A fireplace needs a removable trim round its door. Datum: x from the centre, z from the floor, distances ahead of the casing front.

The casing is 874 mm wide, and its front is open from z = 131 to 684. Wall board up to 12.5 mm thick meets its edges; the trim covers that joint. The door fills x = ±357.5, z = 240 to 616, with hinges out to x = -386. Warm air leaves above it.

Two steel bars, shimmed to 782 mm between their inner faces, stand from z = 260 to 640, with M5 threads 16 mm ahead at z = 393 and 622. A louvre, 778.6 mm wide, hangs between the trim's sides from z = 149 to 226, on 4.8 mm screws 16 mm ahead at z = 203 and 218.

Opened fully, the door's hinges push the left side outwards with up to 5.5 kN, at z = 276 to 308 and 548 to 580, where the bar backs it. Make 1,500 a year, for a living room.

Seen every day and close to the heat, the trim is mild steel in stove paint, 1.5 mm thick, laser-cut and folded from one sheet. It measures 892 x 598 mm, so it laps 9 mm over the wall board each side and hides the casing's open edges above and below.

The outer edges are bevelled by 9 mm and turned back to a depth of 20 mm, with mitred corners. The window is 779 x 493 mm, which leaves 23.5 mm above the door for warm air.

Its sides fold back into jambs 27 mm deep. Their outer faces are 782 mm apart, so they lie on the bars. The bar then takes the hinge load close to where it lands; an unbacked jamb would bend.

The M5 screws pass through slots with 6 mm of travel, which lets the trim come forward over board up to 15 mm thick. Pilots of 3.6 mm in the jambs carry the louvre.

CAD program (FreeCAD, mm):

```python
"""Faceplate. The origin is the middle of its front face, 393 above the floor and 29 ahead of the casing front;
y points up, z rearward, and x to the left as seen from the room."""

from math import cos, radians

import FreeCAD as App
import Part
from FreeCAD import Vector

TRIM = 1.5
BAR_PLAY = 1
TRIM_W, TRIM_H, TRIM_Y, TRIM_Z, TRIM_DEEP, TRIM_BEVEL = 892, 598, -29, 393, 20, 9
WINDOW_W, WINDOW_H, JAMB, JAMB_SCREW_Y, JAMB_SCREW_Z = 779, 493, 27, -16, (393, 622)
JAMB_TRAVEL = 6  # slots let the faceplate come forward over a wall board of up to 15
LOUVRE_SCREW_Z = (203, 218)  # above the holders of the louvre's slats, where a driver reaches them
PILOT = 3.6
M5_WIDE = 6.5

WINDOW_X = WINDOW_W / 2
FACE_X = WINDOW_X + TRIM + BAR_PLAY

ORIGIN = Vector(0, 0, 0)
X_AXIS, Y_AXIS, Z_AXIS = Vector(1, 0, 0), Vector(0, 1, 0), Vector(0, 0, 1)


def prism(points, direction):
    """A closed polygon, extruded."""
    return Part.Face(Part.makePolygon(points + points[:1])).extrude(direction)


def profile_along_y(points, half):
    """A profile of (x, z) points, extruded along y to both sides of y = 0."""
    return prism([Vector(x, -half, z) for x, z in points], Y_AXIS * (2 * half))


def round_bends(solid, radius, bends):
    """Fillet the edges along y that pass through the given (x, z) points."""
    middles = [Vector(x, 0, z) for x, z in bends]
    edges = [e for e in solid.Edges if any((e.CenterOfMass - m).Length < 0.01 for m in middles)]
    return solid.makeFillet(radius, edges)


def bevelled_edge(length):
    """One mitred edge of the faceplate, along y; x = 0 is its outside."""
    low, high = 1.5, TRIM_BEVEL / cos(radians(45)) - 1.5
    half = length / 2 - TRIM - 0.6
    root = length / 2 - TRIM_BEVEL - TRIM
    shift = TRIM * (1 / cos(radians(45)) - 1)  # from an outer bend to the inner one, along the sheet
    outer = [(-TRIM_BEVEL, 0), (0, TRIM_BEVEL)]
    inner = [(-TRIM, TRIM_BEVEL + shift), (-TRIM_BEVEL - shift, TRIM)]
    edge = profile_along_y(
        [(-TRIM_BEVEL - 3, 0)]
        + outer
        + [(0, TRIM_DEEP), (-TRIM, TRIM_DEEP)]
        + inner
        + [(-TRIM_BEVEL - 3, TRIM)],
        half,
    )
    edge = round_bends(edge, 2 * TRIM, outer)
    edge = round_bends(edge, TRIM, inner)

    slant = Vector(1, 0, 1).normalize()
    normal = Vector(-1, 0, 1).normalize()
    start = Vector(-TRIM_BEVEL, 0, 0) - normal * 8
    mitre = prism(
        [start + slant * u + Y_AXIS * v for u, v in [(-8, root), (low, root), (high, half), (-8, half)]],
        normal * 16,
    )
    return edge.cut(mitre).cut(mitre.mirror(ORIGIN, Y_AXIS))


margin, y = TRIM_BEVEL + TRIM, WINDOW_H / 2 - 2 * TRIM
plate_w, plate_h = TRIM_W - 2 * margin, TRIM_H - 2 * margin
opening_w = WINDOW_W + 4 * TRIM
trim = Part.makeBox(plate_w, plate_h, TRIM, Vector(-plate_w / 2, -plate_h / 2, 0)).cut(
    Part.makeBox(opening_w, WINDOW_H, TRIM, Vector(-opening_w / 2, -WINDOW_H / 2, 0))
)

side = bevelled_edge(TRIM_H).translated(Vector(TRIM_W / 2, 0, 0))
end = bevelled_edge(TRIM_W).translated(Vector(TRIM_H / 2, 0, 0))
for edge, angle in [(side, 0), (side, 180), (end, 90), (end, 270)]:
    trim = trim.fuse(edge.rotated(ORIGIN, Z_AXIS, angle))

jamb = profile_along_y(
    [
        (WINDOW_X + 3 * TRIM, 0),
        (WINDOW_X, 0),
        (WINDOW_X, JAMB),
        (WINDOW_X + TRIM, JAMB),
        (WINDOW_X + TRIM, TRIM),
        (WINDOW_X + 3 * TRIM, TRIM),
    ],
    y,
)
jamb = round_bends(jamb, 2 * TRIM, [(WINDOW_X, 0)])
jamb = round_bends(jamb, TRIM, [(WINDOW_X + TRIM, TRIM)])
trim = trim.fuse(jamb).fuse(jamb.mirror(ORIGIN, X_AXIS)).removeSplitter()


def slot(y, z):
    """A slot for an M5 screw, long in z, through both jambs."""
    r, s = M5_WIDE / 2, JAMB_TRAVEL / 2
    a, b = Vector(-FACE_X, y - r, z + s), Vector(-FACE_X, y + r, z + s)
    c, d = Vector(-FACE_X, y + r, z - s), Vector(-FACE_X, y - r, z - s)
    outline = Part.Wire([
        Part.Arc(a, Vector(-FACE_X, y, z + s + r), b).toShape(),
        Part.LineSegment(b, c).toShape(),
        Part.Arc(c, Vector(-FACE_X, y, z - s - r), d).toShape(),
        Part.LineSegment(d, a).toShape(),
    ])
    return Part.Face(outline).extrude(X_AXIS * (2 * FACE_X))


slots = [slot(z - TRIM_Z, JAMB_SCREW_Y - TRIM_Y + JAMB_TRAVEL / 2) for z in JAMB_SCREW_Z]
pilots = [
    Part.makeCylinder(PILOT / 2, 2 * FACE_X, Vector(-FACE_X, z - TRIM_Z, JAMB_SCREW_Y - TRIM_Y), X_AXIS)
    for z in LOUVRE_SCREW_Z
]

result = trim.cut(slots + pilots)
Part.show(result)
```
